At the front of a rescue drone, a fixed camera looks ahead between two lamps, and this part encloses all three. Its back meets a flat cover on an upright bracket, with 3.4 mm screw holes 16 mm either side of the middle and 10 mm above it. The camera is 19 mm square and 16 mm deep, with a 12 mm lens standing out 4 mm. Each lamp is 20 mm across and 14 mm deep, with a 17 mm front that stands out 4 mm. Leads come through the cover 8 mm above the middle. A plate lies 50 mm below the middle. Loads are only the contents' weight and knocks in handling; it meets rain. One is needed per drone, 100 a year.

Everything goes in from behind, so the front has only three openings, each filled by a lamp or the lens. At 100 a year, with tubes and bosses inside, I print it in PA12.

The outside is a flat oval, 98 × 34 mm and 41 mm deep, with 2 mm walls and a 2.5 mm radius round the front. It stays 33 mm above the plate below.

The lamps sit 33 mm either side of the middle, in 20.3 mm bores. An 18 mm opening leaves a 1 mm lip for each lamp to rest on, and its 17 mm front passes through. Short tubes, 24 mm outside, hold each lamp straight while it is bonded. The lens has a 12.3 mm hole. The camera is bonded to the wall all round that hole, which holds it and closes the 0.15 mm gap at the lens.

Two bosses under the top wall line up with the bracket's screws. Each has a 4 mm hole, 6 mm deep, for an M3 heat-set insert, since the housing must come off for repair. A shallow pad stands on top.

The back is sealed to the cover, since a bare 2 mm edge there would let water that runs back along the top creep in to the camera. Before the housing is screwed on, that edge gets a 2 mm bead of neutral-cure silicone all round, which the screws squeeze flat. With the screws out, a knife parts it for repair, and a fresh bead goes on when the housing is refitted.

The model, in FreeCAD:

```python
"""Nose housing. The origin is in the middle of its open back; Z points forward and Y up."""

import FreeCAD as App
import Part
from FreeCAD import Vector

NOSE = (98, 34, 41)
NOSE_WALL = 2
LAMP_X, LAMP_D, LAMP_L, LENS_D, NOSE_SCREWS = 33, 20, 14, 12, [(-16, 10), (16, 10)]


def slot(length, height):
    r = height / 2
    c = length / 2 - r
    return Part.Face(Part.Wire([
        Part.LineSegment(Vector(-c, -r, 0), Vector(c, -r, 0)).toShape(),
        Part.Arc(Vector(c, -r, 0), Vector(c + r, 0, 0), Vector(c, r, 0)).toShape(),
        Part.LineSegment(Vector(c, r, 0), Vector(-c, r, 0)).toShape(),
        Part.Arc(Vector(-c, r, 0), Vector(-c - r, 0, 0), Vector(-c, -r, 0)).toShape(),
    ]))


def disc(d, z0, z1, x=0, y=0):
    return Part.makeCylinder(d / 2, z1 - z0, Vector(x, y, z0))


def block(x0, x1, y0, y1, z0, z1):
    return Part.makeBox(x1 - x0, y1 - y0, z1 - z0, Vector(x0, y0, z0))


wide, high, deep = NOSE
housing = slot(wide, high).extrude(Vector(0, 0, deep))
front_edges = [e for e in housing.Edges if abs(e.CenterOfMass.z - deep) < 1e-4]
housing = housing.makeFillet(2.5, front_edges)
inside = slot(wide - 2 * NOSE_WALL, high - 2 * NOSE_WALL)
housing = housing.cut(inside.extrude(Vector(0, 0, deep - NOSE_WALL)))  # the edge left at the back is sealed to the cover with silicone
housing = housing.fuse(block(-LAMP_X + 8, LAMP_X - 8, high / 2 - 1, high / 2 + 1.5, 0, deep - 2.5))  # raised pad on the top
for x in (-LAMP_X, LAMP_X):
    housing = housing.fuse(disc(LAMP_D + 4, deep - NOSE_WALL - LAMP_L, deep - NOSE_WALL, x))
    housing = housing.cut(disc(LAMP_D + 0.3, 0, deep - NOSE_WALL, x))
    housing = housing.cut(disc(LAMP_D - 2, 0, deep, x))
housing = housing.cut(disc(LENS_D + 0.3, 0, deep))
for x, y in NOSE_SCREWS:
    housing = housing.fuse(block(x - 4, x + 4, y - 4, y + 6, 0, 12))
    housing = housing.cut(disc(4, 0, 6, x, y))  # for a heat-set insert M3

result = housing.removeSplitter()
Part.show(result)
```
